- Driven axle of a toy car: it takes torque from one gear to two wheels.
- Datum: the car's middle; plus is the near side.
- Gearbox walls with 7.72 mm bores, from 13.65 to 14.95 mm on both sides.
- Beyond them, side frames with 8 mm holes, from 15 to 25 mm.
- The gear fills -13.5 to -8.1 mm and is pressed on from the far end. It has a cross bore for 1.8 mm ribs, with a 5.6 mm round opening.
- Wheels with cross bores for 7.6 mm over 1.8 mm ribs slide on from both ends. Their hubs reach from 26 to 33 mm and must stay clear of the frames.
- Axle and gear may float a few tenths of a millimetre endways.
- 0.04 N m peak, 0.1 N m at worst; 119 rpm.
- A hand on the roof puts 45 N on each wheel, 29.2 mm out.
- 50,000 a year.

The bores fix the section: a cross 7.6 mm over ribs of 1.8 mm. At 65 mm long it ends 0.5 mm inside the wheels' hubs.

Bending decides whether plastic will do. If the gearbox walls carry it all, 45 N on a 14.9 mm lever gives 670 N mm; over 18.1 mm³ that is 37 MPa. Acetal yields at about 60 MPa and runs well in plain bores. Moulding also makes the collars in the same shot, where a metal cross would need them added. The axle is moulded lying down, parted along one rib.

- A 7.8 mm shoulder at -8.05 mm stops the gear.
- A 9 mm collar ends at 13.5 mm, 0.15 mm from the near wall. With the gear's hub at the far wall, it locates the axle endways.
- Two 5.4 mm rings end at 25.95 mm and stop the wheels clear of the frames. They fill only the corners of the cross, so the gear passes over them.

The ribs taper over the last 0.6 mm to find their bores.

The model, in build123d:

```python
"""Rear axle."""

import math
from build123d import *

DRAFT = 0.6
CROSS, CROSS_RIB = 7.6, 1.8  # the kit's cross axle
WHEEL_Y = 27.6
REAR_HUB_PROUD = 1.6
REAR_AXLE_LENGTH = 65
AXLE_FLANGE, AXLE_STOP, COLLAR_THICK = 7.8, 5.4, 1.2
AXLE_LEAD = (0.6, 25)  # long, angle: the ribs taper at each end
OUTPUT_Z = (-13.5, -11.1, -8.1)  # hub, teeth
END_FLOAT = 0.15
SHELL_HALF = 14.95
SHELL_WALL = 1.3
AXLE_COLLAR = 9


def outline(plane, points):
    """A polygon; a point's third number rounds that corner."""
    with BuildSketch(plane) as sketch:
        Polygon(*(point[:2] for point in points), align=None)
        for x, y, radius in (point for point in points if len(point) == 3):
            fillet(sketch.vertices().sort_by_distance((x, y, 0))[0], radius)
    return sketch.sketch


def drafted(sketch, height, angle=DRAFT):
    """The sketch drawn out along its normal (back, if the height is negative), with walls that lean in as they go."""
    solids = []
    for face in sketch.faces():
        way = face.normal_at() * math.copysign(1, height)
        prism = Solid.extrude(face, way * abs(height))
        walls = [wall for wall in prism.faces() if abs(wall.normal_at().dot(way)) < 0.01]
        solids.append(prism.draft(walls, Plane(face.center(), z_dir=way), angle) if angle else prism)
    return solids


def turned(plane, profile):
    """A profile of (radius, height) turned about the plane's normal."""
    with BuildPart() as body:
        revolve(outline(Plane.XZ, profile), Axis.Z)
    return plane * body.part.solid()


def cross(plane, across, rib):
    with BuildSketch(plane) as sketch:
        Rectangle(across, rib)
        Rectangle(rib, across)
    return sketch.sketch


def add_axle(long):
    end, r, (lead, angle) = long / 2, CROSS / 2, AXLE_LEAD
    extrude(cross(Plane.YZ, 2 * CROSS, CROSS_RIB), end - lead, both=True)
    for side in (1, -1):
        add(drafted(cross(Plane.YZ.offset(side * (end - lead)), 2 * CROSS, CROSS_RIB), side * lead, angle))
    add(turned(Plane.YZ, [(0, -end), (r - 0.4, 0.1 - end), (r, lead - end), (r, end - lead), (r - 0.4, end - 0.1), (0, end)]), mode=Mode.INTERSECT)


def add_collar(start, across):
    add(turned(Plane.YZ.offset(start), [(0, -0.05), (across / 2, 0), (across / 2, COLLAR_THICK), (0, COLLAR_THICK + 0.05)]))


with BuildPart() as axle:
    add_axle(REAR_AXLE_LENGTH)
    add_collar(OUTPUT_Z[2] + 0.05, AXLE_FLANGE)  # the output gear's shoulder
    add_collar(SHELL_HALF - SHELL_WALL - END_FLOAT - COLLAR_THICK, AXLE_COLLAR)  # runs against the near shell
    for side in (1, -1):  # the wheels' hubs stop on these, clear of the frames
        add_collar(side * (WHEEL_Y - REAR_HUB_PROUD - 0.05 - COLLAR_THICK / 2) - COLLAR_THICK / 2, AXLE_STOP)

result = axle.part
```
